Farm rows differ, so a weeding robot's drive legs must shift sideways by 200 mm in steps of 25 mm. Each leg hangs from two of these pieces, which are fixed under steel cross beams 50 mm wide. Two M8 screws, 100 mm apart, come from below through the leg's plate and reach 8 mm into the piece. They must not touch the beam above. The leg pushes or pulls on each piece with up to 1.5 kN. The robot is coated after welding and works in wet soil; 48 pieces are used a year.

A row of threads is the simplest adjustment: nothing slides, and the leg can't creep. Two screws 100 mm apart that move through 200 mm need a row 300 mm long, so there are 13 M8 threads at 25 mm, giving nine positions. With 15 mm beyond the last hole at each end, the bar is 330 mm long.

It is 10 mm thick. The screws hold in 8 mm of thread, one diameter, and 2 mm remain before they would meet the beam. At 30 mm wide it leaves a 10 mm ledge on each side of the beam's underside for the fillet welds.

S235 plate is laser cut and tapped in a jig, and its edges are broken on the mill. The threads are plugged during welding and coating, since spatter or powder would block them. That leaves them bare, and the eleven that a leg doesn't use would rust in the wet until no screw goes in. So these eleven are filled with water-resistant grease after coating, before the leg goes on. The other two stay clean, since the leg's screws are set with medium thread locker, which doesn't hold on grease. Whenever the leg is shifted, the two threads that it moves to are cleaned with solvent and a brush, and those that it leaves empty are greased. This goes into the robot's manual.

CAD program (CadQuery, mm):

```python
"""Track bar."""

import cadquery as cq

TRACK_PITCH, TRACK_HOLES, TRACK_BAR = 25, 13, (330, 30, 10)  # the legs are set to the row spacing

length, width, t = TRACK_BAR

# A blank with rounded corners
blank = (
    cq.Workplane("XY")
    .box(length, width, t, centered=(True, True, False))
    .edges("|Z")
    .fillet(3)
)

# M8 through; kept free of coating; the unused ones are filled with grease, the leg's two stay clean for thread locker
result = (
    blank.faces(">Z")
    .workplane(origin=(0, 0, t))
    .rarray(TRACK_PITCH, 1, TRACK_HOLES, 1)
    .hole(8)
)
```
